Three identical frames stand across the round pod of a model aircraft, whose bore has a radius of 87.7 mm. Heights are from the pod's axis. Four 6 mm tubes run through at 45 mm up, 22 mm either side, and 46 mm down, 21 mm either side. A fixed tray, 60 x 3 mm, lies on the lower tubes. A battery sled, 80 x 3 mm, slides with its underside 38.5 mm down, and its load is 60 mm wide and reaches 25 mm up; straps 1.2 mm thick run round both. An electronics tray, 60 x 3 mm, slides on the upper tubes and must not lift; screw heads stand out under it. Servo leads pass above, beside the electronics tray, and motor leads below the fixed tray; cooling air flows through from nose to tail. Pack and payload press with 45 N in a 4 g pull-up. Dry; six frames a year.

All the guides can be cut into one flat ring, so the frame is 3 mm plywood, cut by laser. Its radius is 87.6 mm, for a thin glue line.

The middle is open, 66 mm wide and from 43 mm below the axis to 30 mm above. A slot 81 mm wide crosses it for the sled and leaves a 7 mm seat under each edge. If one frame takes all 45 N, the wood sees 45 / (2 x 7 x 3) = 1.1 MPa.

The upper tray runs in a slot 60.6 mm wide and 3.3 mm high. Lips reach 3 mm over its edges and keep it down, and a recess below lets the screw heads through. The tube holes are open upward, because the trays rest directly on the tubes.

Windows above, below and at the sides leave a 7 mm rim and give the cables and the cooling air their way.

The part in build123d (millimetres):

```python
"""Pod former."""

from build123d import *

THIN_PLY = 1.5
PLY = 3
GLUE = 0.1  # play of a glued slot or hole
POD_R = 90
LAND_R = 87.7
FORMER_RIM = 7
LONGERON_D, UPPER_LONGERON, LOWER_LONGERON = 6, (22, 45), (21, -46)
UPPER_FLOOR, LOWER_FLOOR = UPPER_LONGERON[1] + LONGERON_D / 2, LOWER_LONGERON[1] + LONGERON_D / 2
TRAY_W = 60
BAY_TOP = 30
UPPER_TOP, LOWER_TOP = UPPER_FLOOR + PLY, LOWER_FLOOR + PLY
TRAY_PLAY = 0.3
TRAY_LIP = (3, 7)
INNER_RIB_X = 46
TAB_Z = 15
TAB_H = 16
SLED_W = 80
SLED_FLOOR = LOWER_TOP + THIN_PLY  # the straps pass under it
SLED_TOP = SLED_FLOOR + PLY


def sheet(sketch, thickness):
    with BuildPart() as piece:
        extrude(sketch.sketch, amount=thickness / 2, both=True)
    return piece.part


def oblong(x0, x1, y0, y1):
    return Face.make_rect(x1 - x0, y1 - y0, Plane(((x0 + x1) / 2, (y0 + y1) / 2, 0)))


def longeron_seats():
    return [(k * x, z) for x, z in (UPPER_LONGERON, LOWER_LONGERON) for k in (1, -1)]


radius = LAND_R - GLUE
ribs = False
windows = True
rails = True

side = (INNER_RIB_X if ribs else SLED_W / 2) + FORMER_RIM
with BuildSketch() as plate:
    Circle(radius)
    add(oblong(-TRAY_W / 2 - 3, TRAY_W / 2 + 3, LOWER_FLOOR, BAY_TOP), mode=Mode.SUBTRACT)
    with Locations(*longeron_seats()):
        Circle((LONGERON_D + GLUE) / 2, mode=Mode.SUBTRACT)
    with Locations(*longeron_seats()[0 if windows else 2:]):  # open to the trays, which lie on the longerons
        Rectangle(LONGERON_D + GLUE, LONGERON_D, align=(Align.CENTER, Align.MIN), mode=Mode.SUBTRACT)
    if ribs:
        with Locations((INNER_RIB_X, TAB_Z), (-INNER_RIB_X, TAB_Z)):
            Rectangle(PLY + GLUE, TAB_H + GLUE, mode=Mode.SUBTRACT)
    if windows:
        add(oblong(-SLED_W / 2 - 0.5, SLED_W / 2 + 0.5, SLED_FLOOR - 0.3, SLED_TOP + 0.5), mode=Mode.SUBTRACT)  # guides of the sled
        top, bottom = UPPER_FLOOR - FORMER_RIM - 2, LOWER_FLOOR - FORMER_RIM - 3
        if rails:  # the electronics tray's slot, with a way for the screw heads under it
            add(oblong(-TRAY_W / 2 - TRAY_PLAY, TRAY_W / 2 + TRAY_PLAY, UPPER_FLOOR, UPPER_TOP + TRAY_PLAY), mode=Mode.SUBTRACT)
            add(oblong(TRAY_LIP[0] - TRAY_W / 2, TRAY_W / 2 - TRAY_LIP[0], UPPER_FLOOR, UPPER_FLOOR + 2 * TRAY_LIP[1]), mode=Mode.SUBTRACT)
            add(oblong(-UPPER_LONGERON[0], UPPER_LONGERON[0], UPPER_LONGERON[1], UPPER_TOP), mode=Mode.SUBTRACT)
        for bounds in ((-POD_R, POD_R, UPPER_FLOOR + rails * TRAY_LIP[1], POD_R), (-POD_R, POD_R, -POD_R, bottom), (side, POD_R, LOWER_FLOOR, top), (-POD_R, -side, LOWER_FLOOR, top)):
            with BuildSketch(mode=Mode.SUBTRACT) as window:
                Circle(radius - FORMER_RIM)
                add(oblong(*bounds), mode=Mode.INTERSECT)
                fillet(window.vertices().filter_by(lambda v: abs(v.Y) > 1), 3)

result = sheet(plate, PLY)
```
